The bottom of a glowing tube needs a floor that hides the wiring below and throws light back up. One a year.

It lies in a plywood rebate 267 across and 3 deep, whose ledge runs in to a 220 bore; the wood swells and shrinks with the seasons. Bearings run anticlockwise from +X about the tube's axis. Six M4 screws pass through at radius 122, at 0°, 60°, 120°, 180°, 240° and 310°, and clamp it.

A lamp column is already standing on the axis when the floor is lowered over it from above. Its cable ties stick out to radius 59. A long 8 mm hex key must pass down to floor screws at radius 97, at 55°, 200° and 320°. The column can reach 75 °C. There is no load but the screws.

This is a reflector first, so it gets a coat of white paint. Under it is 3 mm aluminium, which fills the rebate's depth, stays flat beside a warm column and is cut by laser in one pass with all its holes.

The disc is 264 across. That leaves 1.5 mm all round for the wood to move, and still lays a 22 mm wide band on the ledge. The screw holes are 4.5 for M4.

The centre bore is 124. It passes the ties with about 3 mm to spare on each side, so the plate can be lowered along the whole column without catching. Three 16 mm holes lead the hex key, which is about 9 across its corners, onto the floor screws without careful aiming.

The part in OpenSCAD (millimetres):

```openscad
// Base deck. White floor of the light room; its bore passes over strips and ties, and three holes lead the key onto the floor screws.

$fn = 240;

post_r = 122;
post_bearings = [0, 60, 120, 180, 240, 310];
plate_t = 3;
deck_d = 264;
deck_bore = 124;
m4_clear = 4.5;
anchors = [55, 200, 320];  // bearings of the site's three floor screws, ISO 4762 M10x40 in drop-in anchors
anchor_r = 97;
key_hole = 16;

module holes_at(bearings, r, d) {
    for (a = bearings)
        rotate(a)
            translate([r, 0])
                circle(d = d, $fn = 96);
}

linear_extrude(height = plate_t)
    difference() {
        circle(d = deck_d);
        circle(d = deck_bore);
        holes_at(post_bearings, post_r, m4_clear);
        holes_at(anchors, anchor_r, key_hole);
    }
```
